Two red tail lamps sit in the rear wall of a boat's deck house, and each needs a holder. The lamp is a standard 5 mm LED: 8.6 long without its legs, with a base flange 5.8 in diameter and 1 thick.

Measure from the wall's outer face. The wall is plastic, 2.2 thick, with an 8.1 hole square to it. The lens tip should stand 7 to 8 outside, so that the light also shows from the boat's side. The LED goes in from behind and must not be pushed out forward. Behind the wall there is 20 free for the legs. Spray reaches the outside, so the joint has to seal. No load beyond a knock. 240 a year.

The LED must be pushed well out of the wall and stopped there. A stepped sleeve does this, turned from 6061-T6 bar, which needs no paint outdoors.

A shank 8 in diameter and 6 long goes into the 8.1 hole and leaves a film for adhesive, which also seals. A rim of 9.5 covers the hole's edge and stands 5 outside the wall, so it supports the LED over most of its exposed length.

From behind, a 6 mm seat runs 6 deep and ends level with the wall's outer face. The LED's flange stops on that shoulder, while its body passes on through a 5.1 bore. The tip then stands 8.6 - 1 = 7.6 outside. The LED is glued in too, which closes the gap of 0.05 round its body to spray and keeps a knock on the lens from pushing it back inside. The wall is 1 mm round the seat and 2.2 in the rim, where knocks land.

The model, in CadQuery:

```python
"""Stern bezel."""

import cadquery as cq

BEZEL_D, BEZEL_L, BEZEL_RIM_D, BEZEL_RIM, BEZEL_BORE, BEZEL_SEAT_D, BEZEL_SEAT = 8, 6, 9.5, 1.5, 5.1, 6, 2.5
STERN_LAMP_PROUD = 3.5

proud = STERN_LAMP_PROUD

rim = cq.Workplane("XY").circle(BEZEL_RIM_D / 2).extrude(BEZEL_RIM + proud)

bezel = (
    cq.Workplane("XY")
    .circle(BEZEL_D / 2)
    .extrude(-BEZEL_L)
    .union(rim)
    .faces("<Z or >Z")
    .edges()
    .chamfer(0.3)
    .faces("<Z")
    .workplane(origin=(0, 0, -BEZEL_L))
    .cboreHole(BEZEL_BORE, BEZEL_SEAT_D, BEZEL_SEAT + proud)  # 5 mm LED
)

result = bezel
```
